- The outer bearing of a worm in a prosthetic hand. It closes the hole through which the worm is assembled, and sets the worm's end float to 0.03 mm.
- Datum: the worm's axis, z = 0 at the mesh, negative away from the motor.
- Worm: end face at z = −2.8, solid to 5.0 mm diameter; journal 2.96 mm, ending at z = −5.8 with a socket for a 1.5 mm hexagon key. That socket must stay reachable, so a jammed digit can be wound back.
- Housing: open at z = −7.2, with an M8.5 × 0.5 thread 3.1 mm deep.
- Gear rim: 3.1 mm from the worm's axis at z = −2.8, and 4.2 mm at z = −5.
- Thrust up to 550 N away from the motor, from a knock on the back of a fingertip.
- Greased; 120 a year.

Setting 0.03 mm of float by shims would mean repeated stripping, so the bearing itself is a screw. It is turned in phosphor bronze, with thrust face, bore and thread in one chucking, which keeps the face square to the thread.

The threaded body runs from z = −7.5 to −5. That puts 1.9 mm of full thread in the housing, ample for 550 N, and its chamfered inner edge passes the gear's rim. From there a 4.8 mm nose reaches in to the worm's end. Its ring of 11 mm² sees 50 MPa in the knock.

The 3 mm bore goes right through. It supports the full 3 mm of journal, and a 1.5 mm key passes along it to the worm's socket. The outer end of the same bore is opened into a hexagon, 3.05 mm across flats and 1.4 mm deep, for a 3 mm key. Once the float is right, thread-locking glue holds the setting.

CAD program (FreeCAD, mm):

```python
"""Screw bush."""

import math
import FreeCAD as App
import Part
from FreeCAD import Vector

WORM_LOW = -2.8
JOURNAL_D = 3
WORM_FLOAT = 0.03
THRUST_FACE_D = 4.8
PLUG_D = 8.5
PLUG_LOW = -7.5
PLUG_HIGH = -5
PLUG_KEY = 3.05
PLUG_KEY_DEPTH = 1.4
LEAD_IN = 0.3


def polar(r, angle):
    return r * math.cos(math.radians(angle)), r * math.sin(math.radians(angle))


def hexagon(flats):
    """The flats face along its second axis."""
    corners = [Vector(*polar(flats / math.sqrt(3), 60 * k), 0) for k in range(6)]
    return Part.Face(Part.makePolygon(corners + corners[:1]))


def make_screw_bush():
    """Carries the worm's lower journal, and sets its end play; a hexagon key fits the mouth of its bore."""
    face = WORM_LOW - WORM_FLOAT / 2
    plug = Part.makeCylinder(PLUG_D / 2, PLUG_HIGH - LEAD_IN - PLUG_LOW, Vector(0, 0, PLUG_LOW))
    lead_in = Part.makeCone(PLUG_D / 2, PLUG_D / 2 - LEAD_IN, LEAD_IN, Vector(0, 0, PLUG_HIGH - LEAD_IN))
    thrust = Part.makeCylinder(THRUST_FACE_D / 2, face - PLUG_HIGH, Vector(0, 0, PLUG_HIGH))
    bush = plug.fuse(lead_in).fuse(thrust).removeSplitter()

    bore = Part.makeCylinder(JOURNAL_D / 2, face - PLUG_LOW + 2, Vector(0, 0, PLUG_LOW - 1))
    key = hexagon(PLUG_KEY).extrude(Vector(0, 0, PLUG_KEY_DEPTH)).translated(Vector(0, 0, PLUG_LOW))
    return bush.cut(bore).cut(key)


result = make_screw_bush()
Part.show(result)
```
